This closes the top of a quadcopter's slide-in battery and also has to lock the battery in the craft until a thumb frees it, 200,000 a year. From the middle of the front edge at the tub's rim, in mm, with right as seen from the front, the tub is 30 wide and 62 long with 0.9 walls and 0.8 corners cut at the front; the cell's top lies 2 below the rim from 15.3 to 57.3 back, and carries a 0.25 film, 20 wide, from 39.6 back and a thermistor 1.2 high at 5.3 right, 21 back. Notches in the tub need closing above a 9 wide contact socket in front, top 1.5 below the rim, and a 7.5 wide charging socket in the right wall, centred 7.6 back, top 2.9 below; a 3 mm lamp rises at 7 right, 3.7 back. A third notch, 15.2 wide and 2 deep in the middle of the tub's rear wall, gives a latch room to bend down. The craft's rear wall has its inner face 53.8 back and its lower edge 1.3 above the rim, and a thumb should free it with about 5 N.

ABS can be welded to the tub and can also flex as a latch, so the lid and its catch are one moulding, 1.1 mm thick. The weld needs something to melt, so a ridge 0.3 mm high and 0.5 mm wide runs under the lid, along the middle of the tub's walls except at the notches.

The latch is a tongue 14 mm wide, cut free by two slits over the last 21 mm. It thins from 1.5 mm at its root toward the end, which spreads the bending, and grows from a cross beam 2.1 mm thick. A barb 0.9 mm high stands 0.3 mm inside the craft's wall and overlaps it by 0.7 mm. Pressing the raised pad about 1.5 mm frees it, at a root strain near 0.9% for a tongue of even thickness, and less with the taper. By calculation, with ABS at 2300 MPa and a rigid cross beam, each newton at the pad lowers the barb by 0.13 mm, so the 0.7 mm takes about 5 N. A root of 2.1 mm would give only 0.064 mm per newton and take about 11 N, twice what it should. The cross beam stays thicker, since at 1.5 mm it would twist nearly three times as far. It still gives a little, which lowers the force; that force is still to be tested.

The cross beam reaches 1 mm below the rim, clear of the cell. Lips locate the lid inside the tub, and short tongues close the notches above both sockets. A 2.9 mm hole shows the lamp.

The part in build123d (millimetres):

```python
"""Pack lid."""

import math
from build123d import *

DRAFT = 0.7  # degrees by which the tongue over the charging socket leans; it also helps to place the foot of the craft's rear wall
LEAN = math.tan(math.radians(DRAFT))
WALL = 1.1
SEAM = 0.05
PLAY = 0.2
TAIL = 40
TAIL_SLOPE = [(39.6, 26), (30, 47.5)]
REAR_PART = 10.5
PACK_W, PACK_L, PACK_H, PACK_WALL, LID_T, PACK_Y, PACK_NOSE = 30, 62, 12, 0.9, 1.1, -15, 0.8
PACK_Z = WALL + SEAM
CELL_Y = 15.3
GUARD, GUARD_Y, GUARD_Z = (27.4, 12.6, 0.8), 1.3, 4.6
LATCH_W = 14
LATCH_ROOT = 41
LATCH_T = 2.1  # the cross beam
TONGUE_T = 1.5  # the tongue at its root
LATCH_BEAM = 9
BARB_H = 0.9
BARB_GAP = 0.3
CHARGE_LAMP = (7, 3.7)
LIGHT_HOLE = 2.9
JACK = (9, 6, 4)
USB = (7.5, 5.3, 2.6)  # micro-USB B receptacle
RIDGE_W, RIDGE_H, RIDGE_LEAN = 0.5, 0.3, 0.7  # the ridge that melts in the weld, nearly sharp at its tip
STRAP_Z = PACK_Z + PACK_H + PLAY
TAIL_FOOT = TAIL + REAR_PART * LEAN
TAIL_INSIDE = TAIL_FOOT + (TAIL_SLOPE[0][0] - TAIL_FOOT) * STRAP_Z / TAIL_SLOPE[0][1] - WALL  # the face behind which the latch catches


def stack(*rings):
    """A solid with flat faces through rings of corners."""
    faces = [Face(Wire.make_polygon(ring)) for ring in (rings[0], rings[-1])]
    for a, b in zip(rings, rings[1:]):
        faces += [Face(Wire.make_polygon([a[k - 1], a[k], b[k], b[k - 1]])) for k in range(len(a))]
    return Solid(Shell(faces)).fix()


def inset(points, by):
    """A polygon with each side moved inward."""
    turn = math.copysign(1, sum(a[0] * b[1] - b[0] * a[1] for a, b in zip(points, points[1:] + points[:1])))
    normals = [Vector(a[1] - b[1], b[0] - a[0]).normalized() * turn for a, b in zip(points, points[1:] + points[:1])]
    moved = [Vector(p) + (m + n) * (by / (1 + m.dot(n))) for p, m, n in zip(points, normals[-1:] + normals, normals)]
    return [(p.X, p.Y) for p in moved]


def ring(points, z):
    return [(x, y, z) for x, y in points]


def prism(points, z0, z1, lean=LEAN):
    """The polygon at z0, narrowing toward z1."""
    return stack(ring(points, z0), ring(inset(points, abs(z1 - z0) * lean), z1))


def oblong(x0, x1, y0, y1):
    return [(x0, y0), (x1, y0), (x1, y1), (x0, y1)]


def slab(x0, x1, y0, y1, z0, z1, lean=LEAN):
    return prism(oblong(x0, x1, y0, y1), z0, z1, lean)


def peg(x, y, d, z0, z1, lean=LEAN):
    """A round of diameter d at z0, narrowing toward z1."""
    plane, height = Plane((x, y, z0), x_dir=(1, 0, 0), z_dir=(0, 0, z1 - z0)), abs(z1 - z0)
    return Solid.make_cone(d / 2, d / 2 - height * lean, height, plane) if lean else Solid.make_cylinder(d / 2, height, plane)


def along_x(profile, half=60):
    return stack(*[[(x, y, z) for y, z in profile] for x in (-half, half)])


def mirrored(half):
    """A whole outline from its half at +x."""
    return half + [(-p[0], *p[1:]) for p in half[::-1]]


def both(*solids):
    return [s for solid in solids for s in (solid, solid.mirror(Plane.YZ))]


RIM_Z = PACK_H - LID_T
GUARD_TOP = GUARD_Z + GUARD[2]
USB_Y = GUARD_Y + GUARD[1] / 2
BARB_Y = TAIL_INSIDE - PACK_Y - BARB_GAP


def pack_plan():
    return mirrored([(PACK_W / 2 - PACK_NOSE, 0), (PACK_W / 2, PACK_NOSE), (PACK_W / 2, PACK_L)])


with BuildPart() as lid:
    with BuildSketch():
        Polygon(*pack_plan(), align=None)
    extrude(amount=LID_T)
    chamfer(lid.edges().group_by(Axis.Z)[-1].sort_by(Axis.Y)[0], 0.4)
    # Lips that locate it in the tub, tongues that shut the notches over the sockets, and the hole of the charging lamp
    add(both(slab(PACK_W / 2 - PACK_WALL - 1, PACK_W / 2 - PACK_WALL - 0.05, CELL_Y, PACK_L - PACK_WALL - 0.05, 0, -0.9, 0), slab(6, 12, PACK_WALL + 0.05, PACK_WALL + 1, 0, -0.9, 0)))
    add(slab(-JACK[0] / 2 - SEAM, JACK[0] / 2 + SEAM, SEAM, PACK_WALL + 0.3, 0, GUARD_TOP + JACK[2] + SEAM - RIM_Z, 0))
    add(slab(PACK_W / 2 - PACK_WALL - 0.35, PACK_W / 2 - SEAM, USB_Y - USB[0] / 2 - 0.1, USB_Y + USB[0] / 2 + 0.1, 0, GUARD_TOP + USB[2] + SEAM - RIM_Z))
    add(peg(*CHARGE_LAMP, LIGHT_HOLE, 0, LID_T, 0), mode=Mode.SUBTRACT)
    # The ridge for the weld, along the middle of the tub's walls except at the notches
    half, middle, usb = RIDGE_W / 2, PACK_WALL / 2, USB[0] / 2 + 0.45
    side, back = PACK_W / 2 - middle, PACK_L - middle
    add([slab(x - half, x + half, y0, y1, 0, -RIDGE_H, RIDGE_LEAN) for x, y0, y1 in ((side, PACK_WALL, USB_Y - usb), (side, USB_Y + usb, back), (-side, PACK_WALL, back))])
    add(both(*[slab(x, side - 0.5, y - half, y + half, 0, -RIDGE_H, RIDGE_LEAN) for x, y in ((JACK[0] / 2 + 0.5, middle), (LATCH_W / 2 + 1.5, back))]))
    # The latch: a tapered tongue on a cross beam, with a barb and a thumb pad
    under, beam = LID_T - LATCH_T, LATCH_ROOT - LATCH_BEAM
    add(along_x([(beam - 3, 0.1), (beam, under), (LATCH_ROOT, under), (LATCH_ROOT + 3, 0.1)], PACK_W / 2 - PACK_WALL - 0.5))
    add(along_x([(LATCH_ROOT, 0.1), (LATCH_ROOT, LID_T - TONGUE_T), (PACK_L - 2, 0), (PACK_L - 2, 0.1)], LATCH_W / 2 + 0.5))
    add(both(slab(LATCH_W / 2, LATCH_W / 2 + 1, LATCH_ROOT, PACK_L + 1, -LATCH_T, 2, 0)), mode=Mode.SUBTRACT)
    top = LID_T + BARB_H
    add(along_x([(BARB_Y - 3, 0.5), (BARB_Y - 3, LID_T), (BARB_Y - 0.5, top), (BARB_Y, top), (BARB_Y, 0.5)], LATCH_W / 2 - 1))
    add(along_x([(PACK_L - 3.6, 0.5), (PACK_L - 3.6, top + 0.4), (PACK_L - 2.8, top + 0.4), (PACK_L, LID_T + 0.2), (PACK_L, 0.5)], LATCH_W / 2))

result = lid.part
```
